Each mower has two charging contacts that lead from the main board to the outside of the tail. Datum: the top of a soldered M3 terminal on the board, on its screw's axis, y backward, z up.

The contact is screwed down there. It leaves the sealed chassis at y = 14.7 through a window 22 mm wide and 6 mm high, centred at z = 0.5, which a rubber seal fills. Outside, the charging station touches it from behind, on an upright face at y = 49.5 between z = 36 and 66. A plastic bulkhead stands in front of that face, at y = 48.2 at its foot and 47.6 near its top, and takes the station's push.

It carries 1.3 A at 28 V. The outer part is always open to rain, fertiliser and wet grass, and must still make contact after years. 100,000 a year.

The contact should be one strip without a joint, since every joint outdoors would corrode. Phosphor bronze conducts well enough, is springy and resists corrosion, and 5 µm of nickel protects the contact face. A strip 16 × 1 mm is far more than 1.3 A needs. The width gives the station a broad target, and the thickness keeps the strip stiff.

At 100,000 a year it is blanked, pierced and bent in a stamping tool. It runs flat from 5 mm ahead of the screw, through the window, and then turns up with an inside radius of 3 mm. The upright ends at z = 71.3, just above the contact zone.

A gap of 0.3 mm at the foot, growing to 0.9 mm at the top, separates it from the bulkhead. Less than 1 N at the top closes that gap, so the bulkhead and not the bend carries the station's push. The screw hole is 3.2 mm.

The part in FreeCAD (millimetres):

```python
"""Charging plate. Origin under the screw hole; it leaves the chassis and stands up as the floor of the tail's recess, where the station's contact meets it."""

import math
import FreeCAD as App
import Part
from FreeCAD import Vector

SMALL = 2.9
CLEAR = {SMALL: 3.2}
BOARD_T = 1.6
MAIN_AT = (0, 206, 115.6)
PLATE_W = 16
PLATE_T = 1
PLATE_Y = 259
PLATE_RISE_Y = 308
PLATE_TOP_Z = 190
TERMINAL_H = 1.5
PLATE_Z, PLATE_BEND_R, PLATE_TAIL = MAIN_AT[2] + BOARD_T + TERMINAL_H, 3, 5

mid, rise = PLATE_T / 2, PLATE_RISE_Y - PLATE_Y
top = PLATE_TOP_Z - PLATE_Z
outer_r = PLATE_BEND_R + PLATE_T
bend_y, bend_z = rise + mid - outer_r, outer_r  # centre of the bend


def point(y, z):
    return Vector(-PLATE_W / 2, y, z)


def bend(r):
    """The quarter arc of the bend, from the flat to the upright."""
    d = r * math.sqrt(0.5)
    return Part.Arc(point(bend_y, bend_z - r), point(bend_y + d, bend_z - d), point(bend_y + r, bend_z)).toShape()


# side profile, extruded across the width
profile = Part.Wire([
    Part.makeLine(point(-PLATE_TAIL, 0), point(bend_y, 0)),
    bend(outer_r),
    Part.makeLine(point(rise + mid, bend_z), point(rise + mid, top)),
    Part.makeLine(point(rise + mid, top), point(rise - mid, top)),
    Part.makeLine(point(rise - mid, top), point(rise - mid, bend_z)),
    bend(PLATE_BEND_R),
    Part.makeLine(point(bend_y, PLATE_T), point(-PLATE_TAIL, PLATE_T)),
    Part.makeLine(point(-PLATE_TAIL, PLATE_T), point(-PLATE_TAIL, 0)),
])
plate = Part.Face(profile).extrude(Vector(PLATE_W, 0, 0))
plate = plate.cut(Part.makeCylinder(CLEAR[SMALL] / 2, PLATE_T))

result = plate
Part.show(result)
```
